Inside a loader's welded box boom, this part keeps the section square near the root; an actuator that pushes on the boom's side toward the tip twists it with up to 1 kN m. The box is 393 mm high inside; its side walls converge by 1.9 degrees each toward the root and leave 202.4 mm between them at the part's narrower face, 155 mm ahead of the swing axis. An 8 mm air line and a 9 mm control cable run through about 45 mm off the centreline, 220 to 245 mm above the floor of the box, and 120 boxes are built a year.

A box under twist tries to lean into a diamond, and a frame with stiff corners stops that without closing the boom. I cut it by laser from 5 mm S235 and weld it to floor and walls.

It is 202.2 mm wide and 393 high, so it stands between the converging walls with 0.1 mm a side at the tight face. Its outer corners have 8 mm radii to clear the welds along the box's edges.

The window is 142 x 293 mm and leaves 30 mm of plate at the sides and 50 mm at top and bottom. Its 40 mm corner radii keep metal where the frame bends most. Air line and cable pass well inside it, with room for their plugs during assembly.

CAD program (CadQuery, mm):

```python
"""Root diaphragm, drawn flat: x across the boom, y up, z toward the root. The box's floor lies at y = 497."""

from math import cos, radians, tan
import cadquery as cq

REACH = 1800  # swing axis to head axis
BOOM_Z, BOOM_TOP, BOOM_T, ROOT_R, TAPER = 492, 895, 5, 100, 1.9
SIDE_T = 4
DIAPHRAGM_X = (900, 1640)


def half_width(x):
    """Half the boom's outside width at x, here counted from the head axis toward the root."""
    return ROOT_R / cos(radians(TAPER)) + (REACH - x) * tan(radians(TAPER))


def panel(x0, x1, y0, y1, radius):
    return (
        cq.Workplane("XY")
        .center((x0 + x1) / 2, (y0 + y1) / 2)
        .rect(x1 - x0, y1 - y0)
        .extrude(BOOM_T)
        .edges("|Z")
        .fillet(radius)
    )


def inside_half(x, t=BOOM_T):
    return round(half_width(x + t) - SIDE_T - 0.1, 1)


x = DIAPHRAGM_X[1]

half = inside_half(x)
piece = panel(-half, half, BOOM_Z + BOOM_T, BOOM_TOP - BOOM_T, 8).cut(
    panel(30 - half, half - 30, BOOM_Z + 55, BOOM_TOP - 55, 40)
)

result = piece
```
